We need the fixed half of a hinge. It stands on the steel floor plate of a small indoor robot and carries the swing arm of one driven wheel.

Take the plate's top as z = 0. The hinge axis is level, across the robot, at z = 35. A 16 mm steel sleeve turns in two flanged plastic bushes, each 18 mm outside, with an 11 mm shank and a 1 mm flange of 24 mm. The sleeve leaves 30 mm between its two shoulders for block, flanges and a little play. The plate has two 6.6 mm holes, 17 mm ahead of the axis and 17 mm behind it, for M6 × 16 screws from below; it is 6 mm thick.

When a guest leans on the robot, the arm pulls up with 170 N and twists the block sideways, about the fore-and-aft line, with 32 N m. It swings only 6°. Make 400 a year.

The sideways twist matters more than the pull. I use a solid block of 6061-T6, a slice of 50 mm square bar milled on both faces and reamed through in one pass, so that both bushes line up.

Its width follows from the sleeve: 30 less two 1 mm flanges and 0.5 mm of play gives 27.5 mm. Tipping over its edge, 13.75 mm from the screws, twist and pull load each M6 with 32 / 0.01375 / 2 + 170 / 2 = 1.2 kN, which is light for that screw.

The 18 mm bore sits at 35 mm and leaves 6 mm of metal above the bushes. A 0.5 mm countersink on both sides leads them in. The foot has two M6 threads 14 mm deep; the screws reach 10 mm into them. At 17 mm from the middle, their core holes stay 14 mm clear of the bore.

The model, in build123d:

```python
"""Pivot block."""

from build123d import *

CHASSIS_Z = 19
CHASSIS_T = 6
FLOOR_Z = CHASSIS_Z + CHASSIS_T
PIVOT_Z = 60
BUSH_D = 18
PIVOT_BLOCK = (27.5, 50, 50)
PIVOT_SCREWS = 34
LOW = (Align.CENTER, Align.CENTER, Align.MIN)
HIGH = (Align.CENTER, Align.CENTER, Align.MAX)
UP = Vector(0, 0, 1)
DOWN = Vector(0, 0, -1)
LEFT = Vector(1, 0, 0)
SIDES = (1, -1)  # the robot's left, then its right
PITCH = {3: 0.5, 4: 0.7, 5: 0.8, 6: 1, 8: 1.25}


def at(point, z_dir=UP, x_dir=None):
    """A place whose z points along z_dir."""
    z_dir = Vector(z_dir).normalized()
    return Location(Plane(point, x_dir or (LEFT if abs(z_dir.Z) > 0.99 else UP.cross(z_dir)), z_dir))


def tapped_hole(d, depth):
    """A blind thread, with its core hole three pitches deeper."""
    Cylinder(d / 2, depth, align=HIGH, mode=Mode.SUBTRACT)
    Cylinder((d - PITCH[d]) / 2, depth + 3 * PITCH[d], align=HIGH, mode=Mode.SUBTRACT)


width, length, height = PIVOT_BLOCK
with BuildPart() as block:
    Box(width, length, height, align=LOW)
    with Locations(*[at((side * width / 2, 0, PIVOT_Z - FLOOR_Z), LEFT * side) for side in SIDES]):
        CounterSinkHole(BUSH_D / 2, BUSH_D / 2 + 0.5, counter_sink_angle=90)
    with Locations(*[at((0, side * PIVOT_SCREWS / 2, 0), DOWN) for side in SIDES]):
        tapped_hole(6, 14)

result = block.part
```
